Where a gripper's link meets its jaw, one small part has two jobs: it keeps two finger plates 12 mm apart, and it is the pin that the link turns on.

Measure from the inner face of the first plate. The link lies next to that plate. It is 2 mm thick, has a 5 mm reamed or ground eye, and must swing 80 degrees freely while everything else is clamped. An M3 screw runs through both plates and this part and pulls them tight.

When the servo stalls with the jaws wide open, the link pushes sideways with up to 200 N. The gripper works outdoors and nobody will oil it often. Eight go into each robot, so 800 a year.

The screw has to clamp the plates without pinching the link. A stepped sleeve does this: its full 12 mm length takes the clamping, and the link runs on a shoulder 2.6 mm long, with 0.6 mm of end play.

The shoulder is 4.95 mm in diameter, 0.05 under the eye. At stall the pressure is 200 / (4.95 × 2) = 20 MPa, low enough for slow swinging with little oil. Behind it the body grows to 7 mm, which leaves a 1 mm ledge all round to keep the link in place. The bore is 3.2 mm for the M3 screw.

Shoulder, body and bore are turned from the bar in one chucking, so they run true to each other. At 800 a year, free-cutting stainless 1.4305 keeps that quick. Plain steel would cut faster still, but blackening keeps rust off only while it holds oil, and a rusty shoulder can bind in its 0.05 mm of play. The stainless piece is tumbled and left bright.

Two of the eight carry gear links of blackened steel, whose eyes can rust and bind in the same way. Their designer is asked to have those links chemically nickelled, 0.02 mm thick, with the eyes at both ends ground to 5.04 mm first: they then finish at 5 mm, and the play stays.

The model, in FreeCAD:

```python
"""Pivot spacer, of free-cutting stainless 1.4305, tumbled and left bright."""

import FreeCAD as App
import Part
from FreeCAD import Vector

RUN = 0.05
LINK_PIN = 5
PIVOT_HEAD = 7
PIVOT_SHOULDER = 2.6
FINGER_GAP = 12
SPACER_BORE = 3.2


def rounds(*steps, start=0):
    """Cylinders end to end along z, each as (diameter, length)."""
    pieces = []
    for diameter, length in steps:
        pieces.append(Part.makeCylinder(diameter / 2, length, Vector(0, 0, start)))
        start += length
    return pieces[0].multiFuse(pieces[1:]).removeSplitter()


def rims(piece, *places):
    """The round edges about z at (diameter, z)."""
    edges = [e for e in piece.Edges if isinstance(e.Curve, Part.Circle)]
    return [e for e in edges for d, z in places if abs(e.Curve.Radius - d / 2) < 0.05 and (e.Curve.Center - Vector(0, 0, z)).Length < 0.01]


length = FINGER_GAP
bore = SPACER_BORE
pin = LINK_PIN
head = PIVOT_HEAD

pivot = rounds((pin - RUN, PIVOT_SHOULDER), (head, length - PIVOT_SHOULDER))
pivot = pivot.makeChamfer(0.3, rims(pivot, (head, length)))
pivot = pivot.makeChamfer(0.2, rims(pivot, (pin, 0)))
pivot = pivot.cut(Part.makeCylinder(bore / 2, length + 2, Vector(0, 0, -1)))

result = pivot
Part.show(result)
```
